A gripper's closing cylinder is bored 54 mm into a wrist spindle, and this piece closes its mouth round a chromed 28 mm rod. From the spindle's front face as datum, the mouth has a recess 62 mm across and 5 mm deep, and a 3 mm oil port lies 57 mm down the bore and must stay open. The gripper's palm bolts onto that face. It has a matching recess 3 mm deep and must run true with the spindle. Fit a rod seal of 36 × 5 mm, a wiper of 34 × 4 mm, and a pressed guide bush 13 mm long and 36.08 mm across. Oil at 207 bar pushes outward with 34.7 kN. Sea and silt are outside. Yearly need: 24.

The palm is bolted over the mouth anyway, so it can hold the gland in, and no thread is needed. A flange 61.9 mm across and 8 mm thick fills both recesses, 5 mm in the spindle and 3 mm in the palm. It is trapped there, and it centres the palm. The oil's 34.7 kN reaches the palm over about 1,980 mm², or 17.5 MPa.

The gland is phosphor bronze, turned from bar, which runs well on the chromed rod. The body reaches 54 mm into the bore and stops just short of the oil port. An O-ring groove near its inner end seals the bore.

Inside, a 36 mm counterbore, 19 mm deep, takes the rod seal first and then the guide bush, which leaves the seal 6 mm of groove. In front the gland itself guides the rod over 34 mm, in a bore of 28.06 mm. The wiper sits in a 34 mm seat at the outer face and keeps silt off the rod.

The part in build123d (millimetres):

```python
"""Jaw gland. z points outward along the rod, and the spindle's front face is at z = 131."""

from types import SimpleNamespace as Sizes
from build123d import *

YAW_HEAD = 48
LARGE_EYE = Sizes(name="Large", pin=40, bush=44, d=60, w=30, head=YAW_HEAD)
LARGE_RAM = Sizes(name="Large", bore=50, rod=28, stud=20, stud_l=22, hub=30, tube=60, collar=64, foot=LARGE_EYE, tip=LARGE_EYE,
                  neck=30, floor=42, piston=24, stroke=182, eye_neck=45, closed=384.5, barrel="Large barrel", bar="Large rod", ports=0)
GUIDE_L = 13
CORD_DEPTH = 2
CORD_GROOVE = 3.3
PALM_Z = 131
JAW_BORE = 54
JAW_GLAND_Z = 77
JAW_SEAL_Z = JAW_GLAND_Z + GUIDE_L + 6


def span(width, middle=0):
    return middle - width / 2, middle + width / 2


def half_section(*points):
    """The sketch of a turned piece, from (diameter, z), (diameter, z, chamfer) or (diameter, z, -radius)."""
    plain, breaks, outline = [Vector(p[0] / 2, p[1]) for p in points], [p[2] if len(p) > 2 else 0 for p in points], []
    for k, size in enumerate(breaks):
        neighbours = (plain[k - 1], plain[(k + 1) % len(plain)])
        outline += [plain[k] + (n - plain[k]).normalized() * size for n in neighbours] if size > 0 else [plain[k]]
    with BuildSketch(Plane.XZ) as section:
        with BuildLine():
            Polyline(*outline, close=True)
        make_face()
        for corner, size in zip(plain, breaks):
            if size < 0:
                fillet(section.vertices().sort_by_distance(corner)[0], -size)
    return section.sketch


def cord_groove(d, z, inside=False, depth=CORD_DEPTH):
    """Corners of a seal's groove about z, with z rising."""
    root = d + 2 * depth * (1 if inside else -1)
    low, high = span(CORD_GROOVE, z)
    return [(d, low), (root, low), (root, high), (d, high)]


body, bore = JAW_BORE - 0.06, LARGE_RAM.rod + 0.06
with BuildPart() as guide:
    revolve(half_section((LARGE_RAM.rod + 8, JAW_GLAND_Z, 0.8), (body, JAW_GLAND_Z, 1), *cord_groove(body, JAW_GLAND_Z + 7), (body, PALM_Z - 5),
                         (body + 8, PALM_Z - 5), (body + 8, PALM_Z + 3, 0.5), (LARGE_RAM.rod + 6, PALM_Z + 3, 0.3), (LARGE_RAM.rod + 6, PALM_Z - 1),
                         (bore, PALM_Z - 1), (bore, JAW_SEAL_Z), (LARGE_RAM.rod + 8, JAW_SEAL_Z)), Axis.Z)

result = guide.part
```
